We need a cover that holds a ball nut in its housing. Take the screw's axis as datum.

The nut is 22 mm across, with wipers inside a 17 mm circle, and a 12 mm screw turns through it. Its end face stands 0.1 mm proud of the floor of a recess. That recess is 32.4 x 28.4 mm with 4.2 mm corners, and 4 mm deep. Four M3 threads lie in its floor on a 20 mm square, for button-head screws with heads 1.65 mm high.

The housing's face strikes a stop, so everything must stay inside the recess. The nut pushes outward on the cover with 400 N in work and 1,200 N in a stall. It lives in an oily workshop. Make 1,000 a year.

With 4 mm of depth and 1.65 mm of screw head, a flat plate is the natural answer. I laser cut it from 2 mm quarter-hard 304 sheet, which needs no coating in oil, and tumble the edges. Nut, sheet and heads add up to 0.1 + 2 + 1.65 = 3.75 mm, so 0.25 mm stays free.

The outline is 32 x 28 mm with 4 mm corners, 0.2 mm clear of the recess all round. The 18 mm opening clears the turning screw by 3 mm and the wipers by 0.5 mm, and still covers a 2 mm wide rim of the nut.

Only 5 mm of sheet is left above and below the opening. With the screws as plain supports, working thrust bends it to 200 x 3.3 / 6.7, about 100 MPa. A stall triples that to 300 MPa, 46% past the 205 MPa yield of soft 304, so a cover of soft sheet would take a set. Quarter-hard 304 yields at 515 MPa, 1.7 times the stress of a stall, at the same 2 mm. The cover must still be tested in a stall. The nut's 0.1 mm makes the cover clamp it before the sheet meets the floor.

CAD program (CadQuery, mm):

```python
"""Nut cover. It presses the ball nut against the housing's shoulder."""

import cadquery as cq

CLEARANCE = {2.5: 2.7, 3: 3.4, 4: 4.5, 5: 5.5}
RETAINER_T = 2  # quarter-hard 304 sheet; soft 304 would take a set in a stall
RETAINER_HOLE = 18
RETAINER_SCREW = 3
COVER = (32, 28, 4)  # wide, high, corner
COVER_PITCH = 20


def square(pitch):
    """The four corners of a square screw pattern."""
    return [(i * pitch / 2, j * pitch / 2) for i, j in ((-1, -1), (1, -1), (1, 1), (-1, 1))]


width, height, corner = COVER

cover = (
    cq.Workplane("XY")
    .rect(width, height)
    .extrude(RETAINER_T)
    .edges("|Z")
    .fillet(corner)
    .faces(">Z")
    .workplane(origin=(0, 0, RETAINER_T))
    .hole(RETAINER_HOLE)
    .pushPoints(square(COVER_PITCH))
    .hole(CLEARANCE[RETAINER_SCREW])
)

result = cover
```
